A control cabinet on a machine's flank has a shell of 2 mm mild steel, bent round its back and sides and open at top and bottom. Each opening needs a closure, which makes four a year. The shell's outline is 310 mm deep and 800 mm long, with 4 mm outer radii at its bends. On the door side the shell turns in for only 40 mm at each end, so the closure's front edge is free over the 720 mm between. The door closes between the two closures, flush with that edge and 3 mm clear of their inner faces, against a soft seal stuck to each inner face. Dust must stay out, and hands touch the edges whenever the door is open.

A flat plate is enough here, because the shell already supplies the walls. It is laser-cut from S235, the same steel as the shell, so the two can be welded and powder coated together.

The outline is the shell's own, 310 x 800 mm, with 4 mm corners that follow its bends. The weld then runs along a flush edge at the back and sides.

I use 3 mm where the shell has 2. The front edge has no fold and no support over 720 mm, and the seal needs it straight. Stiffness grows with the cube of thickness, so 3 mm is 3.4 times as stiff as 2. A fold would do more, but it would take up the door's 3 mm gap.

There are no holes to seal. All edges are broken by 0.4 mm for the hands, which also helps the paint to hold.

CAD program (build123d, mm):

```python
"""Cabinet end."""

from build123d import *

EDGE_BREAK = 0.4  # at 45 degrees, on the cut edges that a hand meets, unless the piece is tumbled
SHEET = 2
BEND_R = 2
CABINET_D = 310
END_T = 3
CABINET_L = 800


def slab(points, thick, plane=Plane.XY, r=0, mode=Mode.ADD):
    """Extrudes an outline along its plane's normal, with its corners rounded."""
    with BuildSketch(plane) as shape:
        with BuildLine():
            Polyline(points, close=True)
        make_face()
        if r:
            fillet(shape.vertices(), r)
    extrude(shape.sketch, thick, dir=plane.z_dir, mode=mode)


def break_edges(piece, axis):
    """Chamfers all edges of a piece's two end faces along that axis."""
    faces = piece.faces().filter_by(axis).sort_by(axis)
    chamfer(faces[0].edges() + faces[-1].edges(), EDGE_BREAK)


def oblong(u, v):
    return [(u[0], v[0]), (u[1], v[0]), (u[1], v[1]), (u[0], v[1])]


with BuildPart() as end:
    slab(oblong((0, CABINET_D), (0, CABINET_L)), END_T, r=BEND_R + SHEET)
    break_edges(end, Axis.Z)

result = end.part
```
